A bench-test mast of two 8 mm dowels needs a foot that swings in a gimbal ring, 10° each way about an axis along y. With the centre of that axis as datum, the dowels stand at x = 6.15, y = ±4.1 mm, from z = 9 mm upward. The ring's opening is 56 × 40 mm. Its walls at y = ±20 mm have 4.05 mm holes for M3 screws with 4 × 4 mm shoulders. Ledges inside the ring begin at x = ±17 mm, 5 mm below the axis; with power off, the mast must come to rest on them at 12°. A pushrod's ball is fixed by an M2.5 screw along y, on a face at (0, −28.5, 53) mm, its centre 3.5 mm further out, and pushes or pulls up to 23 N. A speed controller 25 mm wide is tied against the −x side, from z = 17 to 41 mm. The mast weighs about 1.5 N and carries 1.4 N of thrust. The group builds five a year for dry indoor use.

Everything here hangs on one flat plate, 4 mm thick and 29 mm wide, with the dowels behind it and the controller in front. PETG printed upright brings the dowel sockets out true, and the seats of the pivots' inserts are drilled in line afterwards.

The dowels are glued into two oblong sockets with 1.8 mm walls. The lower one has a floor at z = 9 mm and the upper one ends at 57.5 mm, so the pair is held over a long base.

The pivot bosses are 8 mm across and end 0.2 mm short of the ring's walls. M3 inserts leave 2 mm of wall round them.

The rod's post is 10 mm thick and swells into the plate. At full section, 20 mm from the ball, 23 N gives 460 N mm, or 4.7 MPa, with the layers running along the post.

A cross bar reaches to x = ±20 mm. Its tips are cut at 12°, so they land flat on the ledges.

The model, in CadQuery:

```python
"""Mast holder."""

import math
import cadquery as cq

SIDES = (-1, 1)
YAW_STOP = 12  # where the unpowered mast comes to rest
PIVOT_D = 3
END_PLAY = 0.2
LEAD_IN = 0.4
INSERT_WALL, INSERT_BITE, INSERT_ROOM = 0.5, 0.05, 1.5  # knurled heat-set inserts, with room under them for the melt
PIVOT_INSERT_L, LINK_INSERT_L = 5, 6
RING_H = 10
OPENING_W = 40
LUG_X = 17
PLATE_T, PLATE_W = 4, 29
HOLDER_FOOT, HOLDER_NECK, HOLDER_TOP = -8, 47, 60
NECK_Y = -10.5
BOSS_D, BOSS_BLEND = 8, (4, 12)
BOSS_END = OPENING_W / 2 - END_PLAY
STOP_REACH, STOP_TOP, STOP_BELLY, STOP_T = 20, 2.5, -7, 5  # cross bar that lands on the ring's lugs
POST_Z, POST_D, POST_END, POST_BLEND = 53, 10, -28.5, (-3, -12)
DOWEL_D = 8
DOWEL_Z = 9
DOWEL_PLAY, DOWEL_PITCH, DOWEL_LEAD_IN = 0.3, 8.2, 0.6
DOWEL_X = (PLATE_T + DOWEL_D + DOWEL_PLAY) / 2
SOCKET_WALL, SOCKET_FLOOR, SOCKET_H, SOCKET_Z = 1.8, 1.6, 9, 48.5
LINK_D = 2.5


def bore(at, outward, d, depth, lead_in=LEAD_IN):
    """A flat-bottomed hole with a chamfered mouth, to subtract."""
    tool = (
        cq.Workplane("XZ")
        .polyline([(0, 0), (0, -depth), (d / 2, -depth), (d / 2, -lead_in), (d / 2 + lead_in, 0)])
        .close()
        .revolve(360, (0, 0), (0, 1))
    )
    return cq.Workplane(obj=tool.val().moved(cq.Location(cq.Plane(origin=at, normal=outward))))


def insert_hole(at, outward, thread_d, length):
    """The seat of a heat-set insert, to subtract."""
    return bore(at, outward, thread_d + 2 * INSERT_WALL - INSERT_BITE, length + INSERT_ROOM, 0.3)


def dowel_room(z, height, grow=0):
    """The room that both dowels stand in, from z upwards."""
    width = DOWEL_D + DOWEL_PLAY + 2 * grow
    return (
        cq.Workplane("XY", origin=(0, 0, z))
        .center(DOWEL_X, 0)
        .slot2D(DOWEL_PITCH + width, width, 90)
        .extrude(height)
    )


def blended_boss(z, d, blend, end, bevel):
    """A boss along y: it swells out of the plate between the two values of blend, and runs on to end."""
    root, full = blend
    outward = math.copysign(1, end)
    return (
        cq.Workplane("XY", origin=(0, 0, z))
        .spline([(PLATE_T / 2 - 0.3, root), (d / 2, full)], tangents=[(0.15, outward), (0, outward)])
        .lineTo(d / 2, end - outward * bevel)
        .lineTo(d / 2 - bevel, end)
        .lineTo(0, end)
        .lineTo(0, root)
        .close()
        .revolve(360, (0, 0), (0, 1))
    )


edge, flare = PLATE_W / 2, BOSS_D + 3
socket = dowel_room(0, SOCKET_H, SOCKET_WALL).cut(dowel_room(0, SOCKET_H))
mouth = socket.faces(">Z").val().innerWires()[0]
socket = socket.newObject(mouth.Edges()).chamfer(DOWEL_LEAD_IN)

plate = (
    cq.Workplane("YZ")
    .moveTo(edge, flare)
    .lineTo(edge, HOLDER_TOP - 3)
    .tangentArcPoint((edge - 3, HOLDER_TOP), relative=False)
    .lineTo(NECK_Y, HOLDER_TOP)
    .lineTo(NECK_Y, HOLDER_NECK)
    .lineTo(3 - edge, HOLDER_NECK)
    .tangentArcPoint((-edge, HOLDER_NECK - 3), relative=False)
    .lineTo(-edge, flare)
    .close()
    .extrude(PLATE_T / 2, both=True)
)
ear = (
    cq.Workplane("YZ")
    .moveTo(0, 2 * flare)
    .lineTo(edge, 2 * flare)
    .lineTo(edge, flare)
    .tangentArcPoint((BOSS_END - 1, BOSS_D / 2 - 1), relative=False)
    .lineTo(BOSS_END - 1, 1 - BOSS_D / 2)
    .lineTo(edge - 1, HOLDER_FOOT)
    .lineTo(0, HOLDER_FOOT)
    .close()
    .extrude(PLATE_T / 2, both=True)
)
holder = plate.union(ear.mirror("XZ", union=True))

# pivot bosses, which blend into the plate
boss = blended_boss(0, BOSS_D, BOSS_BLEND, BOSS_END, 0.6)
holder = holder.union(boss).union(boss.mirror("XZ"))

# each tip of the stop bar lies flat on a lug at the stop
lean = math.radians(YAW_STOP)
land = [(x, x * math.tan(lean) - RING_H / 2 / math.cos(lean)) for x in (LUG_X - 0.5, STOP_REACH)]
half = [(LUG_X - 3, STOP_BELLY), *land, (STOP_REACH, STOP_TOP)]
bar = (
    cq.Workplane("XZ")
    .workplane(offset=BOSS_END - 0.6)
    .polyline(half + [(-x, z) for x, z in reversed(half)])
    .close()
    .extrude(-STOP_T)
    .edges("|Y")
    .edges(">Z")
    .fillet(2)
)
holder = holder.union(bar)

# post of the long rod
holder = holder.union(blended_boss(POST_Z, POST_D, POST_BLEND, POST_END, LEAD_IN))

for z in (DOWEL_Z - SOCKET_FLOOR, SOCKET_Z):
    holder = holder.union(socket.translate((0, 0, z)))
holder = holder.union(dowel_room(DOWEL_Z - SOCKET_FLOOR, SOCKET_FLOOR))  # the lower socket's floor
holder = holder.cut(dowel_room(DOWEL_Z, HOLDER_TOP))

for s in SIDES:
    holder = holder.cut(insert_hole((0, s * BOSS_END, 0), (0, s, 0), PIVOT_D, PIVOT_INSERT_L))
holder = holder.cut(insert_hole((0, POST_END, POST_Z), (0, -1, 0), LINK_D, LINK_INSERT_L))

result = holder
```
